- Holds a geared stepper motor on a frame and lets its belt be tightened.
- Datum: motor axis, on the frame's outer face; heights from the axis.
- Motor: NEMA 23 face, in line with the frame's face, with a 38.1 mm pilot and M5 threads on a 47.14 mm square. Output torque 4.9 N m.
- Frame: M5 threads at x ±43, heights -9 and +20.
- Base plate: top face at height -35.2, with M5 threads at x ±44, 19 mm out from the frame's face.
- The belt runs 19 mm out, on a pulley 39 mm across, and pulls the motor up with 200 N.
- The motor must move 2 mm up or down, and hold its setting in use.
- Indoors, dry, 5 to 40 °C.
- Volume: 1,500 a year.

Tightening a belt by pulling on a heavy motor gives a different tension every time, so this plate has its own pulling points. It is 4 mm DC01, laser-cut, bent and zinc plated.

The face is 106 x 62 mm, with a 38.5 mm hole that centres the motor on its pilot. Four upright slots, 5.5 mm wide with 4 mm between end centres, give the 2 mm of movement each way. Their screws lock the setting.

Two lugs, 18 mm wide, bend outwards at the bottom. A screw through each draws the motor down towards the base, and 5.2 mm is left below them for this. Each lug takes 100 N at 17 mm from the middle of the upright sheet: 1,700 / (18 x 4² / 6) = 35 N/mm². A notch 4 mm wide on the inner side of each lug lets it bend without tearing the face.

CAD program (CadQuery, mm):

```python
"""Motor plate, laid flat: the origin is the motor axis on the frame's outer face, y is the height and z points out from the frame.

UPRIGHT_Y, OUTER_Y and BELT_Y are measured from the middle of the frame, 38 mm behind that face.
"""

import cadquery as cq

UPRIGHT_Y = 26
UPRIGHT_T = 12
OUTER_Y = UPRIGHT_Y + UPRIGHT_T
SHEET = 4
BELT_Y = 57
MOTOR_HOLES = 47.14
MOTOR_PILOT = 38.1
PLATE_W, PLATE_H, PLATE_SCREWS = 106, 62, [(x, z) for x in (-43, 43) for z in (-9, 20)]
LUG_X, LUG_W, LUG_L, LUG_DROP = 44, 18, 28, 30  # two screws draw the motor plate down by its lugs, to 100 N in each strand of the belt
M5 = 5.5
TENSION_SCREWS = [(-LUG_X, BELT_Y), (LUG_X, BELT_Y)]


def plate_outline(lug_end):
    """The motor plate's face, with its two lugs running down to lug_end."""
    notches = (
        cq.Workplane("XY")
        .pushPoints([(x, 2.5 * SHEET - LUG_DROP - PLATE_H / 2) for x in (-LUG_X, LUG_X)])
        .rect(LUG_W + 2 * SHEET, PLATE_H)
        .extrude(SHEET)
        .edges("|Z")
        .fillet(1.5)
    )
    lugs = (
        cq.Workplane("XY")
        .pushPoints([(-LUG_X, -lug_end / 2), (LUG_X, -lug_end / 2)])
        .rect(LUG_W, lug_end)
        .extrude(SHEET)
    )
    return (
        cq.Workplane("XY")
        .box(PLATE_W, PLATE_H, SHEET, centered=(True, True, False))
        .edges("|Z")
        .fillet(4)
        .cut(notches)
        .union(lugs)
        .faces(">Z")
        .workplane(origin=(0, 0, 0))
        .hole(MOTOR_PILOT + 0.4)
        .rarray(MOTOR_HOLES, MOTOR_HOLES, 2, 2)
        .hole(M5)
        .pushPoints(PLATE_SCREWS)
        .slot2D(4 + M5, M5, 90)
        .cutThruAll()
    )


lug = (
    cq.Workplane("YZ")
    .moveTo(2 * SHEET - LUG_DROP, 0)
    .tangentArcPoint((-2 * SHEET, 2 * SHEET), relative=True)
    .lineTo(-LUG_DROP, LUG_L)
    .lineTo(SHEET - LUG_DROP, LUG_L)
    .lineTo(SHEET - LUG_DROP, 2 * SHEET)
    .tangentArcPoint((SHEET, -SHEET), relative=True)
    .close()
    .extrude(LUG_W / 2, both=True)
) if False else (
    cq.Workplane("YZ")
    .moveTo(-LUG_DROP, LUG_L)
    .lineTo(-LUG_DROP, 2 * SHEET)
    .tangentArcPoint((2 * SHEET, -2 * SHEET), relative=True)
    .lineTo(2 * SHEET - LUG_DROP, SHEET)
    .radiusArc((SHEET - LUG_DROP, 2 * SHEET), SHEET)
    .lineTo(SHEET - LUG_DROP, LUG_L)
    .close()
    .extrude(LUG_W / 2, both=True)
)

tension_holes = (
    cq.Workplane("XZ", origin=(0, -LUG_DROP, 0))
    .pushPoints([(x, y - OUTER_Y) for x, y in TENSION_SCREWS])
    .circle(M5 / 2)
    .extrude(-SHEET)
)

plate = (
    plate_outline(LUG_DROP - 2 * SHEET)
    .union(lug.translate((-LUG_X, 0, 0)))
    .union(lug.translate((LUG_X, 0, 0)))
    .cut(tension_holes)
)

result = plate
```
